Please draw the post that holds up the rear end of a capacitor carrier in an RF matching box, so that the top cover can be removed. There are two in a box, 800 a year.

The post stands on the floor, and the carrier's underside is 188.2 mm above it. An M3 countersunk screw comes up through the floor and reaches 4.1 mm into the post. An M4 countersunk screw comes down through the carrier and reaches 8.2 mm in. The post carries about 10 N.

Taking the post's axis as datum, live screw heads of 8.5 mm diameter end 10.7 mm in front of it, 17 mm to the left and right. They reach 4.7 kV peak; the post is at earth. A flange of the floor stands 11.2 mm behind the axis.

With 10 N to carry, strength does not set the diameter. A 10 mm aluminium rod of this length would buckle only at about π² × 69,000 × 491/188² = 9.4 kN. Two other things set it. The M4 thread needs a wall around it, and 10 mm leaves 3 mm. The live screw heads need air, and 10 mm leaves more than 11 mm to each; a thicker post would come closer.

I turn it from 6061-T6 bar, faced to 188.2 mm so that the carrier sits level. Both ends are drilled and tapped on the axis, M3 below and M4 above. Each thread is 10 mm deep, more than either screw reaches, so the screws clamp before they bottom. The holes are drilled to 13 mm, which gives the tap 3 mm to run out. The post is plain between its ends.

The model, in build123d:

```python
"""Pillar. Stands on the base under a carrier's rear end, so that the top cover can come off."""

from build123d import *

H = 200
T = 1.9  # all aluminium sheet, and its inside bend radius
CARRIER_T = 8
CARRIER_Z = H - T - CARRIER_T
PILLAR_D = 10
PILLAR_TAP = 10
PILLAR_DRILL = 13
UP = Rot(0, 0, 0)
DOWN = Rot(180, 0, 0)
CUT = Mode.SUBTRACT


def disc(d, z0, z1, mode=Mode.ADD):
    with Locations((0, 0, (z0 + z1) / 2)):
        Cylinder(d / 2, z1 - z0, mode=mode)


high = CARRIER_Z - T
with BuildPart() as part:
    disc(PILLAR_D, 0, high)
    for end, screw, core in (UP, 3, 2.5), (Pos(0, 0, high) * DOWN, 4, 3.3):
        with Locations(end):
            disc(screw, 0, PILLAR_TAP, CUT)
            disc(core, 0, PILLAR_DRILL, CUT)

result = part.part
```
